- Takes heat from six motor drivers on a round board to a sea-cooled metal end plug.
- Datum: the common centre, x and y in the board's plane.
- Heat comes in through 12 mm pads at (±24.6, 0), (±15.7, 18.8) and (±15.7, -18.8); 3 W each.
- It leaves to the plug's flat rim, 66 mm inside and about 84 mm outside, broken on the x and y axes by four recesses that reach out to 76.6 mm across. Thermal paste lies between.
- Four M3 studs on a 36 mm radius, at 45° and every 90°, clamp the stack.
- A ring of 0.5 mm insulating film, 66 mm inside and 82 mm outside, lies between board and part. It keeps the board's copper off the metal and passes the clamping force on.
- Live wires and pins pass at (±15, 0), (±22.5, ±12), (±7.5, 12), (0, -10), (0, ±26), (0, -19.5), (0, 8.5), (-2.1, 0) and (5.1, 0). The rows at (±22.5, ±12) are 8 mm long and run at 45°, outward from the middle.
- Must pass an 85 mm bore. Dry air; 1,500 a year.

Heat has to travel at most about 14 mm, from a pad's centre outward past a recess to the rim, so flat sheet is enough. For one driver the path is roughly 30 mm wide and 1.5 mm thick: 0.014 / (138 x 45e-6) = 2.3 K/W, or 7 K at 3 W.

I use 5052-H32 sheet, laser cut and tumbled. The disc is 82 mm across, which covers most of the rim and passes the 85 mm bore.

A 37 mm window in the middle clears the inner wires and ends where the pads begin, at 18.5 mm radius. The outer wires get slots that open into this window: four of 5.5 mm for the slanting rows and two of 9.5 mm at top and bottom. A wider slot clears the pins at (0, -19.5). Four 3.4 mm holes take the M3 studs, so the clamping force acts on the rim, where the paste needs it.

The part in build123d (millimetres):

```python
"""Heat spreader. Its window and slots clear the tails and all pins that come through the driver board."""

import math
from build123d import *

FRONT_PORT, MIDDLE_PORT, REAR_PORT, LAMP_PORT = (15, 0), (22.5, 12), (22.5, -12), (7.5, 12)  # port side: x, and height over the hull's axis
LINE_PORT = (0, -10)
TOOL_PORT = (0, -26)
SENSOR_PORT = (0, 26)
WIRE_PITCH = 3.96
WIRE_RING_R = 2.5
LINE_RING_R = 4.2
MOTOR_TURNS = (-90, 90, 45, -45, 135, -135)  # of the rows of holes for the motors' tails, and of the drivers beside them
BOARD_D = 82
STACK_R = 36
STACK_ANGLES = (45, 135, 225, 315)
INSULATOR_NOTCH = 3.4
SPREADER_T = 1.5
SPREADER_BORE = 37
SPREADER_SLOT = 5.5
SPREADER_HOLE = 9.5
HEADER_SLOT = (17, 7.5)
LINE_HEADER = (0, -19.5)
SIDES = (1, -1)


def sin(angle):
    return math.sin(math.radians(angle))


def cos(angle):
    return math.cos(math.radians(angle))


def polar(radius, angles):
    return [(radius * cos(a), radius * sin(a)) for a in angles]


def both(spots):
    """Each spot to port, then to starboard."""
    return [(side * spot[0], *spot[1:]) for spot in spots for side in SIDES]


MOTOR_WIRES, LAMP_WIRES = [(k * WIRE_PITCH, 0) for k in (-1, 0, 1)], [(0, side * WIRE_PITCH / 2) for side in SIDES]
FOUR_WIRES, LINE_WIRES = polar(WIRE_RING_R, (45, 135, 225, 315)), polar(LINE_RING_R, range(-90, 270, 72))
BULKHEADS = ([(spot, turn, MOTOR_WIRES) for spot, turn in zip(both([FRONT_PORT, MIDDLE_PORT, REAR_PORT]), MOTOR_TURNS)] + [(spot, 0, LAMP_WIRES) for spot in both([LAMP_PORT])] +
             [(TOOL_PORT, 0, FOUR_WIRES), (SENSOR_PORT, 0, FOUR_WIRES), (LINE_PORT, 0, LINE_WIRES)])

with BuildPart() as spreader:
    with BuildSketch() as plate:
        Circle(BOARD_D / 2)
        Circle(SPREADER_BORE / 2, mode=Mode.SUBTRACT)
        for spot, turn, wires in BULKHEADS[2:len(MOTOR_TURNS)]:
            row = [(Pos(spot) * Rot(0, 0, turn) * Pos(wire)).position for wire in wires]
            SlotCenterPoint(min(row, key=lambda at: at.length), max(row, key=lambda at: at.length), SPREADER_SLOT, mode=Mode.SUBTRACT)
        for spot in (TOOL_PORT, SENSOR_PORT):
            SlotCenterPoint(Vector(spot) / 2, spot, SPREADER_HOLE, mode=Mode.SUBTRACT)
        with Locations(LINE_HEADER):
            RectangleRounded(*HEADER_SLOT, 2, mode=Mode.SUBTRACT)
        with PolarLocations(STACK_R, len(STACK_ANGLES), STACK_ANGLES[0]):
            Circle(INSULATOR_NOTCH / 2, mode=Mode.SUBTRACT)
    extrude(amount=SPREADER_T)

result = spreader.part
```
